A small diesel with its pumps hangs between two upright 6 mm walls in a machine's hull. One bearer on each wall carries two rubber mounts. Both bearers should be the same part.

Datum is the mounts' seat, at the wall's face and the hull's centreline.

- Mounts: 50 mm across with an M10 stud below, 200 mm either side of centre and 70 mm from the wall.
- The walls have 6.6 mm holes for M6 screws, entered from the far side: at ±79 and ±237 mm, 46 mm up, and at ±270 mm, 108 mm up.
- One wall has an opening for the pumps, 340 mm wide, from 70 mm above the seat upward. It must stay free.
- Load: 1.4 kN down on each mount, shocks included.
- The hull is 748 mm wide inside.
- Oil and heat; 50 a year.

A single folded angle gives both faces the brief needs: a shelf for the mounts and an upright for the wall. It is 6 mm S355, laser-cut, 580 mm wide, with a shelf 110 mm deep.

The screws come from behind the wall, so their holes in the bearer are tapped M6 and nobody has to hold nuts beside the engine. The upper pair matters most. The load tips the bearer off the wall about the top of the fold, 14 mm above the seat, and these screws have the longest lever, taking about 0.85 kN each.

The upright is cut down over the middle 470 mm to 66 mm above the seat, 4 mm below the pump opening. Only the outer ears rise to 125 mm, to reach the upper screws.

At the fold, 1.4 kN acts on a 64 mm lever. Even if only 150 mm of the shelf's width works, the stress is about 100 MPa. Two 11 mm holes take the mounts' studs.

CAD program (build123d, mm):

```python
"""Engine bearer. The mounts' seat is at z = 230, and the wall's face at y = 0."""

from build123d import *

SIDES = (-1, 1)
Y = Vector(0, 1, 0)
Z = Vector(0, 0, 1)
CLEAR = {3: 3.4, 4: 4.5, 5: 5.5, 6: 6.6, 8: 9, 10: 11, 12: 13.5, 16: 17.5, 20: 21}  # clearance holes, ISO 273
HULL_T = 6
HULL_R = 14
BEARER_SCREWS = [(x, 276) for x in (-237, -79, 79, 237)] + [(s * 270, 338) for s in SIDES]
BEARER_W, BEARER_Z, BEARER_DEPTH, BEARER_WAIST = 580, (224, 355), 110, (470, 296)
MOUNT_X = 200
MOUNT_IN = 70
FROM_ZERO = (Align.CENTER, Align.CENTER, Align.MIN)


def at(spot, way=Z, across=None):
    """A place at spot whose z points along way."""
    return Plane(origin=spot, x_dir=across, z_dir=way).location


def rounds(d, spots, way, length, mode=Mode.ADD):
    """A cylinder from each spot along way."""
    with Locations(*[at(spot, way) for spot in spots]):
        Cylinder(d / 2, length, align=FROM_ZERO, mode=mode)


def holes(d, spots, way, depth):
    rounds(d, spots, way, depth, Mode.SUBTRACT)


def rounded(plane, w, h, r, centre=(0, 0)):
    with BuildSketch(plane) as sketch:
        with Locations(centre):
            RectangleRounded(w, h, r)
    return sketch.sketch


def folded(plane, points, t, r):
    """Section of a sheet of thickness t whose middle runs through points, with inside radius r."""
    with BuildSketch(plane) as sketch:
        with BuildLine():
            FilletPolyline(*points, radius=r + t / 2)
        trace(line_width=t)
    return sketch.sketch


low, top = BEARER_Z
with BuildPart() as p:
    section = [(HULL_T / 2, top), (HULL_T / 2, low + HULL_T / 2), (BEARER_DEPTH, low + HULL_T / 2)]
    extrude(folded(Plane.YZ, section, HULL_T, HULL_R), amount=BEARER_W / 2, both=True)
    extrude(rounded(Plane.XZ, BEARER_WAIST[0], 2 * (top - BEARER_WAIST[1]), 15, (0, top)), amount=-HULL_T, mode=Mode.SUBTRACT)
    holes(6, [(x, 0, z) for x, z in BEARER_SCREWS], Y, HULL_T)
    holes(CLEAR[10], [(s * MOUNT_X, MOUNT_IN, low) for s in SIDES], Z, HULL_T)

result = p.part
```
